Supports the far ends of three planet pins in a robot joint's output carrier, and carries an encoder magnet. Distances run rearward from the ends of the carrier's posts.
- Pins: 4 mm on a 26 mm circle at 60°, 180°, 300°, standing out 1.9. They are pressed into the carrier and mustn't creep rearward.
- Posts: 3 mm dowels on a 25 mm circle at 11°, 131°, 251°, standing out 2.4; M2.5 threads on it at -14°, 106°, 226°.
- Sun gear, 14.4 mm over its teeth, turns through the middle.
- Ring magnet: 37 x 32 x 1.5 mm, brittle, from 0.2 to 1.7.
- A fixed wall behind begins at 2.8; outside a 36 mm circle, a sensor board on it begins at 2.0.
- Load: about half of 640 N at each pin, reversing.
- Any plate must fit any carrier.
- Greased; 5,000 a year.

Interchangeable plates can't be pressed over six pins, so the holes are 0.05 mm larger than pins and dowels, at 4.05 and 3.05 mm, and both patterns are held to 0.02 mm. At worst the two patterns need 0.02 + 0.02 = 0.04 mm of play, and an m6 dowel, which may measure 3.008 mm, leaves 0.042. Holes only 0.03 mm larger would leave 0.022 there, and not every plate would fit every carrier. With that play the load knocks at each reversal, which is why I use 42CrMo4 at about 30 HRC and not aluminium. The plate is turned from bar, and its holes are reamed in one set-up.

At 2.5 mm thick it clears the wall behind by 0.3 mm. The pin holes are 2.2 mm deep and continue at 2.9 mm diameter, so a thin shoulder stops a creeping pin. The M2.5 heads are countersunk just below the rear face. A 15 mm bore passes the sun.

The magnet sits round a 31.7 mm seat against a 34 mm lip. The 0.15 mm all round is for soft adhesive, so the warming steel doesn't crack the ring.

CAD program (CadQuery, mm):

```python
"""Back plate. The face that lies on the posts is at z = 0, and rearward is -z."""

import cadquery as cq

EDGE, LEAD_IN = 0.2, 0.3
FLANGE_DOWEL_PCD = 26
POST_PCD = 25
POST_SCREW_ANGLE = -14
POST_DOWEL_D = 3
POST_DOWEL_ANGLE = 11
PLANETS = 3
PLATE_PLAY = 0.05  # takes up the scatter of both hole patterns, even round the largest m6 dowel
PLANET_ANGLE = 60
OUT_PCD = FLANGE_DOWEL_PCD  # the planet pins stand in line with dowel holes in the carrier's front face
OUT_PIN_D = 4
BACK_PLATE_T = 2.5
BACK_PLATE_D = 34
BACK_PLATE_LIP = 0.8
BACK_PLATE_BORE = 15
PIN_STOP_DEPTH, PIN_STOP_BORE = 2.2, 2.9  # a shoulder in the back plate keeps each planet pin from walking out
POST_SCREW_CLEAR = 2.9
POST_SCREW_HEAD = 5.6
HEAD_SINK = 0.1
RING_MAGNET_SEAT_D = 31.7  # the brittle ring is centred in a jig on 0.15 of silicone adhesive, which gives as the plate warms
FRONT = cq.Workplane("XY")
BEHIND = cq.Workplane(cq.Plane(origin=(0, 0, -BACK_PLATE_T), xDir=(1, 0, 0), normal=(0, 0, -1)))


def dowel_hole(spots, d, depth=None):
    """A reamed hole with a lead-in, at the current locations."""
    return spots.cskHole(d, d + 2 * EDGE, 90, depth)


lip = BACK_PLATE_T - BACK_PLATE_LIP
plate = (
    cq.Workplane("XY", origin=(0, 0, -BACK_PLATE_T))
    .circle(BACK_PLATE_D / 2).extrude(BACK_PLATE_LIP)
    .faces(">Z").workplane()
    .circle(RING_MAGNET_SEAT_D / 2).extrude(lip)
    .faces(">Z").workplane()
    .hole(BACK_PLATE_BORE)
    .edges("%CIRCLE").edges(cq.selectors.RadiusNthSelector(0)).chamfer(LEAD_IN)
    .faces(">Z").edges(cq.selectors.RadiusNthSelector(-1)).chamfer(EDGE)
)

plate = dowel_hole(
    plate.copyWorkplane(FRONT).polarArray(OUT_PCD / 2, PLANET_ANGLE, 360, PLANETS),
    OUT_PIN_D + PLATE_PLAY, PIN_STOP_DEPTH)
plate = plate.copyWorkplane(FRONT).polarArray(OUT_PCD / 2, PLANET_ANGLE, 360, PLANETS).hole(PIN_STOP_BORE)
plate = dowel_hole(
    plate.copyWorkplane(FRONT).polarArray(POST_PCD / 2, POST_DOWEL_ANGLE, 360, PLANETS),
    POST_DOWEL_D + PLATE_PLAY)
# seen from behind, the angles run the other way
plate = (
    plate.copyWorkplane(BEHIND)
    .polarArray(POST_PCD / 2, -POST_SCREW_ANGLE, 360, PLANETS)
    .cskHole(POST_SCREW_CLEAR, POST_SCREW_HEAD + 2 * HEAD_SINK, 90)
)

result = plate
```
